- A spacer used in eight places in a robot: four under the lift drive's plate, three above the turn drive's plate, and one alone as a post to which cables are tied.
- It holds two flat, parallel faces 26 mm apart, with a belt drive running between them. One M5 screw passes through it.
- On the turn drive, the plate's holes are 6.6 mm wide and the plate is shifted to tension a belt, so the end must still bear round that hole.
- The edges of the two drives' plates lie 8 mm from the screw's axis. On the faces opposite, the belt opening in the bottom plate comes within 7 mm of it, and the rounded corner of the carriage deck within 6.8 mm. Beside one of the turn drive's three, the rim of a threaded M5 hole in the deck comes within 4.7 mm.
- Worst load: the lift's 2.1 kN peak comes down 7 mm outside two of the four and loads them with 1.14 kN each, on top of the screw's own 4.5 kN.
- 320 a year.

One plain shape serves all eight places, so 320 a year come off the lathe in a single batch. It is turned from 12 mm aluminium bar and drilled 5.5 mm, which clears the M5 screw.

The ends are the weakest place. After the 0.5 mm chamfers inside and out, each end is a ring from 6.5 to 11 mm in diameter, 62 mm² in area. Screw and lift load together make 5.6 kN, so the ring carries about 91 MPa, well under the yield of 6061-T6.

The same ring reaches past a 6.6 mm hole all round, so the turn drive's plate can move and still be clamped. At 12 mm the pillar stays inside the plates' edges, by 1 mm at the belt opening and by 0.8 mm at the deck's corner. One of the turn drive's three does lap 1.3 mm over the threaded hole beside it. That takes about 2 mm² from its ring, which the lift does not load, and the screw in that hole ends 2.5 mm short of the pillar. The chamfers also take the sharp edge off near the cables that are tied to the post.

The model, in build123d:

```python
"""Pillar."""

import math
from build123d import *

CLEAR = {2: 2.4, 3: 3.4, 4: 4.5, 5: 5.5, 6: 6.6, 8: 9}  # ISO 273, medium
LEAD_IN = 0.5
PILLAR_D = 12
PILLAR_L = 26


def corners(sketch, spots):
    """The sketch's vertices nearest to the spots."""
    return [sketch.vertices().sort_by_distance(s)[0] for s in spots]


def turned(profile, lead=LEAD_IN):
    """Revolves (diameter, z) corners about z, with a lead-in chamfer on every projecting edge, the bore's rims included."""
    points = [(d / 2, z) for d, z in profile]
    sense = sum(a[0] * b[1] - b[0] * a[1] for a, b in zip(points, points[1:] + points[:1]))
    with BuildSketch() as section:
        Polygon(*(points if sense > 0 else points[::-1]), align=None)
        outside = [b for a, b, c in zip(points[-1:] + points, points, points[1:] + points[:1])
                   if b[0] and sense * ((b[0] - a[0]) * (c[1] - b[1]) - (b[1] - a[1]) * (c[0] - b[0])) > 0
                   and min(math.dist(a, b), math.dist(b, c)) > 2 * lead]
        if lead and outside:
            chamfer(corners(section, outside), lead)
    revolve(Plane.XZ * section.sketch, Axis.Z)


def sleeve(d, inside, z0, z1):
    return [(inside, z0), (d, z0), (d, z1), (inside, z1)]


with BuildPart() as pillar:
    turned(sleeve(PILLAR_D, CLEAR[5], 0, PILLAR_L))

result = pillar.part
```
